In each wheel drive of a field robot, two sealed 6801 bearings (12 bore, 21 outside, 5 wide) sit on one 12 mm axle journal. Their facing sides must end up 6 mm apart. Please design what sets that distance.

The first bearing is pressed on up to a collar, then your part goes on, then the second bearing is pressed against it by its inner ring; allow 1 kN for that. Afterwards your part turns with the axle. The inner rings' faces reach out to 14.9 mm diameter, and the outer rings, which stand still, begin at 15.4 mm. Seals keep dirt out of the bearings, but the space between them is dry and closed. One robot is built this year, with four drives.

Only the inner rings may be touched, so the outside is 14.5 mm: it covers most of their faces and stays 0.45 mm clear of the standing outer rings when centred, and at least 0.4 mm with the bore's play taken up to one side. The bore is 12.1 mm, which slips over the 12 mm journal by hand. The length is the 6 mm asked for.

That leaves a ring 1.2 mm thick with a face of 50 mm². Pressing the second bearing on with 1 kN gives 20 MPa, far below the yield of 6061-T6, so aluminium is enough and steel would only add mass.

What matters is that both faces are parallel, or the inner rings would be clamped askew. I therefore turn, drill and part off each piece in one chucking. Tumbling takes off the burrs that could hold a bearing away from its seat.

CAD program (OpenSCAD, mm):

```openscad
// Bearing spacer. Lies between the inner rings, and is the second bearing's stop when that is pressed on.
//
// z runs along the axle: the spacer meets the second bearing at z = 26 and the first at z = 32.

$fn = 96;

BEARING_W = 5;
BEARING_Z = [21, 32];
AXLE_COLLAR = [14.5, 2.5];
SPACER_BORE = 12.1;
SPACER_Z = [BEARING_Z[0] + BEARING_W, BEARING_Z[1]];

translate([0, 0, SPACER_Z[0]])
    linear_extrude(SPACER_Z[1] - SPACER_Z[0])
        difference() {
            circle(d = AXLE_COLLAR[0]);
            circle(d = SPACER_BORE);
        }
```
